The elbow of our palletizing robot turns on two tapered roller bearings. A flanged bush on each side presses on its bearing's inner ring, and the depth to which the bush goes in sets the preload. I need the piece that sets that depth, between the bush's flange and the cast fork.

The bush has a flange Ø160 and a body Ø122, and is held by twelve M10 screws on a 142 circle. The nominal gap is 0.5 mm; castings and bearings vary, so the fitter must be able to correct it by 0.1 at a time. The joint is clamped hard and does not move. Two per robot, 80 a year, plus spares.

The fitter has to choose a thickness at assembly, so this should be a flat ring that is cheap enough to keep in several gauges. Laser-cut S235 sheet does that: the sheet sets the thickness, and one cutting file serves every gauge. The nominal ring is 0.5 thick, and a thicker one draws the bush out and eases the preload.

It covers the whole Ø160 flange, so the screws clamp it flat. The bore is 122.4, 0.4 over the bush's body, which centres the ring. Twelve Ø11 holes pass the M10 screws and leave 4.3 mm of metal toward the bore and 3.5 toward the rim. A coat of oil is enough, since the faces are clamped shut.

CAD program (OpenSCAD, mm):

```openscad
// Elbow shim ring.

$fn = 360;

clearance = 11;                           // for an M10 screw

// elbow pivot
body = 122;
flange = 160;
pivot_circle = 142;
count = 12;

shim = 0.5;                               // under each bush's flange; chosen at assembly, in steps of 0.1, for the bearings' preload

eps = 0.01;


module bush_points() {
    for (k = [0 : count - 1])
        rotate([0, 0, (180 + 360 * k) / count])
            translate([pivot_circle / 2, 0, 0])
                children();
}


// The bush centres it, and the bush's screws pass through it.
difference() {
    cylinder(d = flange, h = shim);

    translate([0, 0, -eps])
        cylinder(d = body + 0.4, h = shim + 2 * eps);

    bush_points()
        translate([0, 0, -eps])
            cylinder(d = clearance, h = shim + 2 * eps, $fn = 96);
}
```
